A gearhead with its motor has to hang under a robot's lift carriage and drive a toothed belt above. This part holds it there. Datum: the gearhead's axis and the carriage's underside; the belt runs along y.

- Carriage: open notch 57 mm wide under the belt, M4 threads at (±37.5, ±16) mm.
- Gearhead: 53 mm square body below, 48 mm pilot rising 15 mm from its face, M4 screws coming up through it at (±22, ±22) mm.
- The gearhead's face may lie up to 10 mm below the carriage.
- The belt runs 23 mm above the datum and pulls with up to 420 N along y.
- The axis must shift 1.5 mm each way along y to tension the belt.
- Every screw is reached from below only.
- Room air; 100 pieces a year.

A flat plate does this job: 90 x 54 x 6 mm, milled from 6061. At 90 mm it bridges the notch and rests 16.5 mm on each side of it.

The 48 mm bore locates the gearhead's pilot and has a lead-in on the lower face, where the pilot enters. The gearhead's screws end in four M4 threads through the plate; 6 mm is one and a half diameters of thread.

Four slots, 4.5 mm wide with 3 mm between end centres, let the whole drive slide along the belt. They sit outside the gearhead's body, so a key reaches their screws from below with the motor in place.

Friction then holds the tension. An M4 at 2.5 N m clamps with about 2.5 / (0.2 × 0.004) = 3,100 N. Four of them at 0.15 friction resist about 1,900 N, against the belt's 420.

The model, in FreeCAD:

```python
"""Turn bracket. z = 0 is its lower face, on the gearhead; the carriage's underside, the brief's datum, is at z = 6."""

import FreeCAD as App
import Part
from FreeCAD import Vector

CLEARANCE = {2: 2.4, 2.5: 2.9, 3: 3.4, 4: 4.5, 5: 5.5, 6: 6.6}
LEAD_IN = 0.5
TENSION_TRAVEL = 3
BRACKET_L, BRACKET_W, BRACKET_T, BRACKET_SCREWS = 90, 54, 6, (75, 32)
GEAR_PILOT = 48
GEAR_SCREWS = 44


def corners(dx, dy, x=0, y=0):
    return [(x + a * dx / 2, y + b * dy / 2) for a in (-1, 1) for b in (-1, 1)]


def seat(d, depth, lead=LEAD_IN):
    """A bore with a lead-in at its mouth."""
    r = d / 2
    points = [(0, 0), (r + lead, 0), (r, lead), (r, depth), (0, depth), (0, 0)]
    face = Part.Face(Part.makePolygon([Vector(x, 0, z) for x, z in points]))
    return face.revolve(Vector(0, 0, 0), Vector(0, 0, 1), 360)


def slot(travel, d, depth, x, y):
    """A slot along y, centred on x, y."""
    r, h = d / 2, travel / 2
    a, b = Vector(x + r, y - h, 0), Vector(x + r, y + h, 0)
    c, e = Vector(x - r, y + h, 0), Vector(x - r, y - h, 0)
    wire = Part.Wire([
        Part.LineSegment(a, b).toShape(),
        Part.Arc(b, Vector(x, y + h + r, 0), c).toShape(),
        Part.LineSegment(c, e).toShape(),
        Part.Arc(e, Vector(x, y - h - r, 0), a).toShape(),
    ])
    return Part.Face(wire).extrude(Vector(0, 0, depth))


slotted = True

bracket = Part.makeBox(BRACKET_L, BRACKET_W, BRACKET_T, Vector(-BRACKET_L / 2, -BRACKET_W / 2, 0))
upright = [e for e in bracket.Edges if e.BoundBox.ZLength > BRACKET_T / 2]
bracket = bracket.makeFillet(3, upright)

for x, y in corners(*BRACKET_SCREWS):
    if slotted:
        hole = slot(TENSION_TRAVEL, CLEARANCE[4], BRACKET_T, x, y)
    else:
        hole = Part.makeCylinder(4 / 2, BRACKET_T, Vector(x, y, 0))
    bracket = bracket.cut(hole)

bracket = bracket.cut(seat(GEAR_PILOT, BRACKET_T))

for x, y in corners(GEAR_SCREWS, GEAR_SCREWS):
    bracket = bracket.cut(Part.makeCylinder(4 / 2, BRACKET_T, Vector(x, y, 0)))

result = bracket
Part.show(result)
```
